Please design the button on top of a hand-held pipette. The thumb presses it to move liquid, and thumb and finger turn it to set the volume: nine turns in 15 s at most. It has to show blue from above, the colour of this range.

It sits on the knob of the plunger stem. The knob is 18.6 mm across and 5.5 mm tall, with five equal flats 8.5 mm from the axis. One of the five rounds between them is cut back by 0.4 mm, to a small flat for the stem's gate. Its top has a 14 mm opening, and its underside overhangs an 11.8 mm shank. A screw inside the stem must stay reachable, so the button has to come off and go back on.

The thumb may press with 40 N. Turning takes up to an estimated 80 N mm. Stay within 26 mm diameter and no more than 2.5 mm below the knob, where the handle's rim comes close at full stroke. Expect wiping with 70% ethanol and 5 to 40 °C. Volume: 100,000 a year.

Pressing, turning and coming off for service shape this cap. It is injection moulded in blue PP, which stretches enough for a snap bead to strip off a plain core and to be prised off the knob.

The bead reaches 0.35 mm under the knob's round edge and is ramped both ways. It holds on four of the five rounds; on the fifth, the gate flat takes most of that reach away. The skirt goes 1.5 mm below the knob to carry it. Five flats in the socket, with 0.07 mm clearance, take the turning torque.

Outside, the cap is 22 mm across with five flutes about 0.8 mm deep for grip. Each flute lies over a flat, so the wall there is 1.6 mm, as it is between the flutes. Over a round socket it would be half that.

The top is 1.5 mm thick and dished by 0.5 mm for the thumb, so 1 mm remains in the middle. Over the 14 mm opening, 40 N is 0.26 MPa, and 1.24 x 0.26 x 7² = 16 MPa, about half of what PP yields at.

The part in OpenSCAD (millimetres):

```openscad
// Button cap.

$fn = 192;
eps = 0.01;

DRAFT = 0.5;  // also on the plunger's stem
SLOPE = tan(DRAFT);

CAP_D = 22;
CAP_H = 8.5;
CAP_WALL = 1.5;
CAP_EDGE = 1.8;
FLUTES = 5;
FLUTE_DEPTH = 0.9;

DISH_R = 75;
DISH_DEPTH = 0.5;

KNOB_D = 18.6;
KNOB_H = 5.5;
KNOB_FLAT = 8.5;
BEAD = 0.35;

r = CAP_D / 2;
ceiling = CAP_H - CAP_WALL;
crest = ceiling - KNOB_H - 0.6;
lip = KNOB_D / 2 - BEAD;

// A round body about Z from its [radius, height] corners.
module revolved(points) {
    rotate_extrude() polygon(points);
}

// A drafted peg or cored hole from z = 0 up, r across its wide end's radius.
module pin(r, h) {
    translate([0, 0, -eps])
        cylinder(h = h + eps, r1 = r + SLOPE * eps, r2 = r - SLOPE * h);
}

// Drafted cap with a rounded top edge
module blank() {
    edge_x = r - SLOPE * (CAP_H - CAP_EDGE) - CAP_EDGE / cos(DRAFT);
    steps = 24;
    revolved(concat(
        [[0, 0], [r, 0]],
        [for (i = [0 : steps])
            let (a = DRAFT + (90 - DRAFT) * i / steps)
            [edge_x + CAP_EDGE * cos(a), CAP_H - CAP_EDGE + CAP_EDGE * sin(a)]],
        [[0, CAP_H]]
    ));
}

// Shallow spherical hollow for the fingertip
module dish() {
    bottom = CAP_H - DISH_DEPTH;
    reach = 8;  // degrees of arc, enough to clear the top face
    steps = 32;
    revolved(concat(
        [for (i = [0 : steps])
            let (a = reach * i / steps)
            [DISH_R * sin(a), bottom + DISH_R * (1 - cos(a))]],
        [[0, bottom + DISH_R * (1 - cos(reach))]]
    ));
}

// Widens towards the top of the cap
module flute() {
    translate([0, 0, CAP_H]) mirror([0, 0, 1])
        pin(1.5 * r, CAP_H + eps);
}

// Round with five flats, which key the cap to the stem
module knob(gap = 0) {
    intersection() {
        pin(KNOB_D / 2 + gap, ceiling);
        rotate([0, 0, 180])
            translate([0, 0, -eps])
                cylinder(
                    h = ceiling + eps,
                    r1 = (KNOB_FLAT + gap + SLOPE * eps) / cos(180 / FLUTES),
                    r2 = (KNOB_FLAT + gap - SLOPE * ceiling) / cos(180 / FLUTES),
                    $fn = FLUTES
                );
    }
}

difference() {
    blank();
    dish();
    for (i = [0 : FLUTES - 1])
        rotate([0, 0, i * 360 / FLUTES])
            translate([2.5 * r - FLUTE_DEPTH, 0, 0])
                flute();
    knob(0.08);
}

// Snap bead, ramped both ways so that it strips off its core and prises off the knob
revolved([
    [lip + 0.6, crest - 0.8],
    [lip + 0.6, crest + 0.9],
    [lip, crest + 0.1],
    [lip, crest - 0.1]
]);
```
